- Two of these face each other across a lamp's aiming joint, drawn together by one bolt. One shape must serve on both sides. 40,000 a year.
- Datum: the lampholder's axis.
- Lampholder: a 40 mm barrel, free over a height of 14 mm between a flange and the top of the shade. It must not slip out sideways.
- Ball: 12 mm, centre 43 mm from the datum, at mid-height. Its 5.5 mm shank swings in the plane between the two pieces and tilts 6° out of it; about 12 mm from the ball's centre it begins to widen to a collar.
- Bolt: M4 with a 4.1 mm square neck, 32.5 mm from the datum, square to that plane. The neck must not turn.
- Bolt pull: 312 N in use, twice that if overtightened. The ball should then slip at about 0.5 N m.
- Indoors, in view.

The bolt lies between ball and barrel, so the piece works as a beam on two supports, and 312 × 32.5/43 = 236 N reaches the ball. The worst section is at the bolt hole: 236 × 10.5 N mm on 9.5 × 2.28 mm is 300 MPa, or 600 when overtightened. Annealed strip would bend, so it is C45, blanked and formed soft, then hardened, nickel-plated and baked.

The claw follows the barrel to 143° from the ear side. The opening between two claws is then about 24 mm, too narrow for the barrel. A 1.5 mm rib deepens the section through the bend and most of the way round the claw.

The ear's inner face stands 3.8 mm off the middle plane, room for the shank's tilt. Its dished seat, pierced at 7 mm, bears on a ring about 4 mm in radius, which gives the 0.5 N m at a friction of 0.2. The ear ends 8 mm past the ball with R2 corners, clear of the collar.

Being symmetric about mid-width, it fits either side.

CAD program (CadQuery, mm):

```python
"""Bracket half."""

from math import atan2, cos, radians, sin, sqrt
import cadquery as cq

BALL_D = 12
STRIP_T, STRIP_W = 2.28, 14
EAR_GAP, EAR_END, EAR_CORNER_R, EAR_BEND_R = 7.6, 51, 2, 3.5
CLAW_END, CLAW_ROUND = 16, 5
BALL_REACH, SEAT_HOLE_D = 43, 7
BOLT_REACH, BOLT_HOLE, BOLT_HOLE_R = 32.5, 4.5, 0.5
RIB_R, RIB_H, RIB_ANGLE = 3, 1.5, 120
FORM_RUN_OUT, FORM_ANGLE = 10, 160  # the formed face runs on past the ear's and the claw's end
BARREL_D = 40

bend_r = EAR_BEND_R + STRIP_T
bend_y = EAR_GAP / 2 + bend_r
bend_x = -sqrt((BARREL_D / 2 + bend_r) ** 2 - bend_y ** 2)
start = atan2(bend_y, -bend_x)


def claw_point(lift, angle):
    """Point on the claw, lift outside its inner face, at an angle (radians) clockwise from -X."""
    r = BARREL_D / 2 + lift
    return (-r * cos(angle), r * sin(angle))


def bracket_line(line, lift, angle):
    """Bend and claw in plan, drawn on from the ear, lift outside the bracket's inner face."""
    return (
        line.radiusArc(claw_point(lift, start), -(bend_r - lift))
        .radiusArc(claw_point(lift, radians(angle)), BARREL_D / 2 + lift)
    )


def bracket_form(lift):
    """All that lies within the bracket's inner face (lift 0) or outer face (lift STRIP_T), with rib and ball seat."""
    ear_y = EAR_GAP / 2 + lift
    ear = cq.Workplane("XY").moveTo(-EAR_END - FORM_RUN_OUT, ear_y).lineTo(bend_x, ear_y)
    form = (
        bracket_line(ear, lift, FORM_ANGLE)
        .vLineTo(-FORM_RUN_OUT)
        .hLineTo(-EAR_END - FORM_RUN_OUT)
        .close()
        .extrude(STRIP_W, both=True)
    )

    spine_lift = RIB_H - RIB_R
    rib_start = (bend_x, EAR_GAP / 2 + spine_lift)
    spine = bracket_line(cq.Workplane("XY").moveTo(*rib_start), spine_lift, RIB_ANGLE).wire()
    rib = cq.Workplane(cq.Plane((*rib_start, 0), (0, -1, 0), (1, 0, 0))).circle(RIB_R + lift).sweep(spine)

    # half balls close the rib's ends
    a = radians(RIB_ANGLE)
    rib_end = claw_point(spine_lift, a)
    start_cap = cq.Workplane(cq.Plane((*rib_start, 0), (0, -1, 0), (-1, 0, 0))).sphere(RIB_R + lift, angle1=0)
    end_cap = cq.Workplane(
        cq.Plane((*rib_end, 0), (cos(a), -sin(a), 0), (sin(a), cos(a), 0))
    ).sphere(RIB_R + lift, angle1=0)

    seat = cq.Workplane("XY", origin=(-BALL_REACH, 0, 0)).sphere(BALL_D / 2 + lift)
    return form.union(rib).union(start_cap).union(end_cap).union(seat)


outline = (
    cq.Workplane("XZ")
    .moveTo(CLAW_END - CLAW_ROUND, -STRIP_W / 2)
    .ellipseArc(CLAW_ROUND, STRIP_W / 2, -90, 90)
    .lineTo(-EAR_END, STRIP_W / 2)
    .lineTo(-EAR_END, -STRIP_W / 2)
    .close()
    .extrude(-BARREL_D)
    .edges("|Y and <X")
    .fillet(EAR_CORNER_R)
)
seat_hole = cq.Workplane("XZ").center(-BALL_REACH, 0).circle(SEAT_HOLE_D / 2).extrude(-BARREL_D)
bolt_hole = (
    cq.Workplane("XZ")
    .center(-BOLT_REACH, 0)
    .rect(BOLT_HOLE, BOLT_HOLE)
    .extrude(-BARREL_D)
    .edges("|Y")
    .fillet(BOLT_HOLE_R)
)
outline = outline.cut(seat_hole).cut(bolt_hole)

result = bracket_form(STRIP_T).cut(bracket_form(0)).intersect(outline)
```
